Two trim paws seem to hold the screen on a restaurant robot's chest, and this part is the front half of one. Take the paw's centre, level with the face of the screen glass, as datum. The glass ends 6.5 mm inboard of the centre. The chest's frame begins 5 mm inboard of the centre, stands 1.5 mm above the glass and ends 6 mm outboard, where its edge is rounded to 8 mm. A rear half, already fixed to the chest, reaches round that edge and presents, from 7 mm outboard of the centre, a rim 2 mm wide at the same 1.5 mm height; its outline belongs to a rounded shape 52 mm wide and 86 high. The part carries nothing, but guests will pick at it, and it is wiped daily. It may stand up to 25 mm above the glass. No fixing may be visible. With one paw on each side, the yearly need is 6,000.

One shape should serve both sides, so the paw is the same above and below its middle: turned by half a turn, the right one becomes the left. One mould then makes all 6,000.

It is a hollow white ABS shell with a 2 mm wall, 52 × 86 mm at its open edge. Along the outboard side that edge lies 1.5 mm above the glass, on the rear half's rim, and is glued to it, so no screw shows. The shell narrows all the way to its front at 20 mm, which gives draft everywhere and leaves little for fingers to grip.

An edge at that height all round could be picked at. Over the glass it leaves a slot 1.5 mm high, and at the paw's top and bottom, where the frame's edge rounds off, a hole about 9 mm wide. Nails, crumbs and the wiping cloth get in. So the wall inboard of the rear half's rim runs on: to 0.3 mm above the glass, and round the frame's edge with at least the same gap, down to 3 mm below the face of the glass. Top and bottom stay alike, so one shape still serves both sides.

Two small openings remain at each end: the 1.5 mm groove between glass and frame, which runs on under the wall, and up to 2 mm between frame and rear half, below the wall's tip. A drop of soft clear silicone shuts each when the paw is glued on. The wall over the glass also reaches 1.2 mm below the top of the frame, so the paw can't slide off sideways with its rear half. Whoever opens the screen cuts the glue and fits a new paw.

A shallow hollow, 1.3 mm deep with a 100 mm radius, marks the outer side. The gate is on the inner side, toward the screen.

The model, in CadQuery:

```python
"""Paw."""

import math
import cadquery as cq

LIP = 1.5
PAW_W = 52
PAW_H = 86
PAW_FULL = 2.7
PAW_FRONT = [(-8, 0.4), (LIP, 0), (8, -1.5), (15, -7), (19, -15), (20, -21)]  # z, change of the half sizes
DIMPLE_AT, DIMPLE_TILT, DIMPLE_R, DIMPLE_DEEP = cq.Vector(24, 0, 9), 27, 100, 1.3  # a dished oval in the paw's outer side
FRAME_IN, FRAME_OUT, FRAME_R = -5, 6, 8  # the chest's frame: its edges, and the rounding of the outer one
GAP = 0.3  # over the glass and round the frame
TIP_Z, TIP_OUT, TIP_ROOT = -3, 6.4, 6.6  # the wall's tips between frame and rear half: lower end, and x of their drafted outer side there and at the rim


def curve(rows, key):
    """The row at key, on a smooth curve through the rows that never overshoots them."""
    k = min(max(sum(r[0] <= key for r in rows) - 1, 0), len(rows) - 2)

    def rate(i, j):
        i = min(max(i, 0), len(rows) - 2)
        return (rows[i + 1][j] - rows[i][j]) / (rows[i + 1][0] - rows[i][0])

    def slope(i, j):
        p, q = rate(i - 1, j), rate(i, j)
        return 2 * p * q / (p + q) if p * q > 0 else 0

    a, b = rows[k], rows[k + 1]
    h = b[0] - a[0]
    t = (key - a[0]) / h
    return [(1 + 2 * t) * (1 - t) ** 2 * a[j] + t * t * (3 - 2 * t) * b[j] + h * t * (1 - t) * ((1 - t) * slope(k, j) - t * slope(k + 1, j)) for j in range(1, len(a))]


def by_run(rows):
    """Rows of a dome, keyed by the distance along its profile."""
    runs = [0]
    for a, b in zip(rows, rows[1:]):
        runs.append(runs[-1] + math.hypot(b[0] - a[0], b[1] - a[1]))
    return [(run, *row) for run, row in zip(runs, rows)]


def steps(first, last, count):
    return [first + (last - first) * k / count for k in range(count + 1)]


def oval(half, depth, full, turn):
    """A point of a superellipse about its centre, turn degrees from -y toward +x."""
    s, c = math.sin(math.radians(turn)), math.cos(math.radians(turn))
    r = (abs(s) ** full + abs(c) ** full) ** (-1 / full)
    return half * r * s, -depth * r * c


def skin(face, levels, turns, inset):
    """The solid behind a face, lofted through sections that lie inset from it."""
    wires = []
    for s in levels:
        ring = []
        for t in turns[:-1]:
            point = face(s, t)
            if inset:
                normal = (face(s, t + 0.2) - face(s, t - 0.2)).cross(face(s + 0.1, t) - face(s - 0.1, t)).normalized()
                point = point - normal * inset
            ring.append(point)
        if s in (levels[0], levels[-1]):
            z = face(s, 0).z + (inset if s == levels[0] else -inset)
            ring = [cq.Vector(p.x, p.y, z) for p in ring]
        edge = cq.Edge.makeSpline(ring, periodic=True, parameters=list(range(len(turns))))
        wires.append(cq.Wire.assembleEdges([edge]))
    return cq.Solid.makeLoft(wires)


def paw_skin(inset):
    rows = by_run(PAW_FRONT)

    def face(run, turn):
        z, d = curve(rows, run)
        x, y = oval(PAW_W / 2 + d, PAW_H / 2 + d, PAW_FULL, turn)
        return cq.Vector(x, y, z)

    return skin(face, steps(0, rows[-1][0], 14), steps(-177, 183, 24), inset)


def paw_body(inset):
    way = cq.Vector(math.cos(math.radians(DIMPLE_TILT)), 0, math.sin(math.radians(DIMPLE_TILT)))
    centre = DIMPLE_AT + way * (DIMPLE_R - DIMPLE_DEEP)
    dimple = cq.Workplane("XY", origin=centre.toTuple()).sphere(DIMPLE_R + inset)
    return cq.Workplane(obj=paw_skin(inset)).cut(dimple)


def under_edge():
    """All that lies under the paw's open edge, which follows the glass, the frame and the rear half's rim."""
    x, z, r = FRAME_OUT - FRAME_R, LIP - FRAME_R, FRAME_R + GAP
    top, tip = (x, z + r), (x + math.sqrt(r ** 2 - (TIP_Z - z) ** 2), TIP_Z)
    return (
        cq.Workplane("XZ")
        .moveTo(*top)
        .threePointArc((x + r * math.sqrt(0.5), z + r * math.sqrt(0.5)), tip)
        .lineTo(TIP_OUT, TIP_Z)
        .lineTo(TIP_ROOT, LIP)
        .lineTo(40, LIP)
        .lineTo(40, -20)
        .lineTo(-40, -20)
        .lineTo(-40, GAP)
        .lineTo(FRAME_IN - GAP - 0.1, GAP)
        .lineTo(FRAME_IN - GAP, LIP + GAP)
        .close()
        .extrude(60, both=True)
    )


result = paw_body(0).cut(under_edge()).cut(paw_body(2))
```
